The hollow stem of a small air piston needs a closed front end that can push a hardened steel rack again and again. With the stem's front face as datum, the stem is 7.95 mm across and has an M6 × 0.5 thread 7 mm deep. The rack must be met 1.5 mm in front. Inside, the head of a fixed adjuster comes to 7.5 mm behind the face when the piston is drawn back. The whole end slides through an 8 mm guide bore. The inside of the stem holds air at up to 8 bar, the outside may be vented, and the push reaches 123 N. It is fitted after the adjuster, from the front, with the stem held in soft jaws, and the guide with its O-ring then slides on over it; 1,200 a year are needed.

Repeated contact with a hard rack would peen a soft stem, so the cap is turned from tempered 42CrMo4 and oiled.

Its head is 7.8 mm across, a little smaller than the stem, so it never touches the guide. It is 1.5 mm thick and rests on the stem's end, so the push goes through this shoulder and not through the thread. A relief 1 mm wide and 5.2 mm across behind the head lets the shoulder seat fully.

The M6 × 0.5 shank is 6 mm long. That leaves 1.5 mm to the adjuster's head and gives a long path for thread sealant against the air inside.

Only the front is accessible, so a 2.5 mm hexagon socket is broached there, 2.5 mm deep. Its pilot hole ends about 3 mm before the shank does, and the cap stays airtight.

The model, in build123d:

```python
"""Thrust cap."""

from math import radians, tan
from typing import NamedTuple
from build123d import *

LEAD_IN = 0.3
STEM_BORE = 8
CAP_HEAD = 1.5
CAP_SHANK = 6
CAP_THREAD = 6
CAP_RELIEF_D, CAP_RELIEF_W, CAP_KEY, CAP_KEY_DEPTH = 5.2, 1, 2.5, 2.5
POINT_ANGLE = 118


class Drilling(NamedTuple):
    """A hole from its mouth along a direction. Depths are to the end of the full diameter."""
    at: tuple
    along: tuple
    d: float
    depth: float
    thread: float = 0
    thread_depth: float = 0
    flat: bool = False


def drill(holes):
    """Cuts the holes from the piece that is being built."""
    foot = (Align.CENTER, Align.CENTER, Align.MIN)
    for hole in holes:
        mouth = Plane(origin=hole.at, z_dir=hole.along)
        with Locations(mouth):
            Cylinder(hole.d / 2, hole.depth, align=foot, mode=Mode.SUBTRACT)
            if hole.thread:
                Cylinder(hole.thread / 2, hole.thread_depth, align=foot, mode=Mode.SUBTRACT)
        if not hole.flat:
            with Locations(mouth.offset(hole.depth)):
                Cone(hole.d / 2, 0, hole.d / 2 / tan(radians(POINT_ANGLE / 2)), align=foot, mode=Mode.SUBTRACT)


def half_section(points):
    """The sketch of a turned shape about Z, from (diameter, z) corners."""
    with BuildSketch(Plane.XZ) as sketch:
        Polygon(*[(d / 2, z) for d, z in points], align=None)
    return sketch.sketch


def band(inner, outer, middle, width):
    """The section of a groove or plain ring."""
    return half_section([(inner, middle - width / 2), (outer, middle - width / 2), (outer, middle + width / 2), (inner, middle + width / 2)])


PZ = (0, 0, 1)


def thrust_cap_outline():
    head, c = STEM_BORE - 0.2, LEAD_IN
    return [(head - 2 * c, -CAP_HEAD), (head, c - CAP_HEAD), (head, 0), (CAP_THREAD, 0), (CAP_THREAD, CAP_SHANK - c), (CAP_THREAD - 2 * c, CAP_SHANK)]


CAP_KEY_HOLE = Drilling((0, 0, -CAP_HEAD), PZ, CAP_KEY, CAP_KEY_DEPTH + 1)


def hexagon(z, flats, high, mode=Mode.ADD):
    with BuildPart(mode=Mode.PRIVATE) as prism:
        with BuildSketch(Plane.XY.offset(z)):
            RegularPolygon(flats / 2, 6, major_radius=False)
        extrude(amount=high)
        if mode == Mode.ADD:
            c = flats / 16
            revolve(half_section([(0, z), (flats, z), (1.2 * flats, z + c), (1.2 * flats, z + high - c), (flats, z + high), (0, z + high)]), Axis.Z, mode=Mode.INTERSECT)
    add(prism.part, mode=mode)


with BuildPart() as part:
    revolve(half_section([(0, -CAP_HEAD), *thrust_cap_outline(), (0, CAP_SHANK)]), Axis.Z)
    revolve(band(CAP_RELIEF_D, STEM_BORE, CAP_RELIEF_W / 2, CAP_RELIEF_W), Axis.Z, mode=Mode.SUBTRACT)
    drill([CAP_KEY_HOLE])
    hexagon(-CAP_HEAD, CAP_KEY, CAP_KEY_DEPTH, Mode.SUBTRACT)

result = part.part
```
